- Sits behind the front wall of a robot's charging station. It guides a sprung charging contact, limits its travel to 5 mm and seats its spring.
- Datum: rear face of the wall, on the contact's axis; x sideways, y up, z toward the robot, in mm.
- Plunger: flange 13 × 19.4, 2 thick, resting against the wall. Above it a guide rod, 6.5 diameter, at (0, 11), runs back to z = -11.5.
- Wall: 2.6 thick. Its opening guides the plunger's 10 × 16.4 body and the rod, with 0.15 of play all round. Two 2.9 mm holes at x = ±10.5 take 2.6 × 8 screws.
- Spring: 5 outside, 4.2 inside, 17 long at rest (1 N) and 12 long when pressed (1.9 N). Its front end is at z = 10.
- The robot's contact strip slants 17.6° and pushes the plunger's tip sideways with up to 0.6 N, 31 ahead of the datum.
- One 1.2 mm lead must get out at the back.
- Household dust. 100,000 a year.

The sideways push at the tip is what could jam this contact, so the cup guides the plunger as far back as it can. It is injection-moulded in ABS.

Its room is 7 mm deep: 2 mm for the flange and 5 mm of travel, after which the flange lands on the floor. The flange has 0.25 mm of play all round at the wall, and 0.18 mm at the floor, since the room narrows with its draft.

At the back a sleeve with a 6.7 mm bore takes the rod's tail, from z = -7 to -11.5. Together with the wall in front, it gives the plunger a long guide, and the slanting strip can hardly cock it.

A peg 3.8 mm thick and 2.5 mm high centres the spring on the floor. Below it a 2.6 mm hole lets the lead out.

Two ears at x = ±10.5 have blind 2.05 mm holes for thread-forming screws, which come through the wall from the front. The walls are 1.7 mm thick, the sleeve's 1.5 mm and the floor 2 mm.

The part in OpenSCAD (millimetres):

```openscad
// Plunger cup. Screwed behind the docking wall: it guides the plunger's flange and the tail of its rod, ends its travel and seats its spring.

$fn = 96;

WALL = 2;
DRAFT = 0.6;
PILOT = 2.05;
BOSS = 5.6;
COIL_D = 5;
PLUNGER = [10, 16.4];
ROD_D = 6.5;
ROD_Z = 11;
PLUNGER_TRAVEL = 5;
ROD_TAIL = 9.5;
CUP_SCREW_Y = 10.5;

CUP_DEPTH = WALL + PLUNGER_TRAVEL;
CORNER = 2;
eps = 0.01;

// A disc of diameter d at z0, narrowing by the draft on its way down to z1.
module drafted_disc(d, z0, z1, at = [0, 0]) {
    h = z0 - z1;
    translate([at[0], at[1], z1])
        cylinder(h = h, d1 = d - 2 * h * tan(DRAFT), d2 = d);
}

// The room for the flange and the rod, grown by a margin and drafted downwards.
module room(z0, z1, by = 0) {
    x = (PLUNGER[0] + 3.5) / 2 - CORNER;
    y = (PLUNGER[1] + 3.5) / 2 - CORNER;
    hull()
        for (sx = [-1, 1], sy = [-1, 1])
            drafted_disc(2 * (CORNER + by), z0, z1, [sx * x, sy * y]);
    drafted_disc(ROD_D + 0.6 + 2 * by, z0, z1, [0, ROD_Z]);
}

module hole(d, z0, z1, at) {
    translate([at[0], at[1], z1])
        cylinder(h = z0 - z1, d = d);
}

difference() {
    union() {
        room(0, -CUP_DEPTH - WALL, 1.7);
        for (s = [1, -1])
            drafted_disc(BOSS + 0.4, 0, -CUP_DEPTH - WALL, [s * CUP_SCREW_Y, 0]);
        drafted_disc(ROD_D + 3.2, -CUP_DEPTH - WALL + eps, -ROD_TAIL - WALL, [0, ROD_Z]);
    }
    difference() {
        room(eps, -CUP_DEPTH);
        // spring seat
        translate([0, 0, -CUP_DEPTH - eps])
            cylinder(h = 2.5 + eps, d = COIL_D - 1.2);
    }
    drafted_disc(ROD_D + 0.2, -CUP_DEPTH + eps, -ROD_TAIL - WALL - eps, [0, ROD_Z]);
    for (s = [1, -1])
        hole(PILOT, eps, -CUP_DEPTH, [s * CUP_SCREW_Y, 0]);
    hole(2.6, -CUP_DEPTH + eps, -CUP_DEPTH - WALL - eps, [0, -5.5]);
}
```
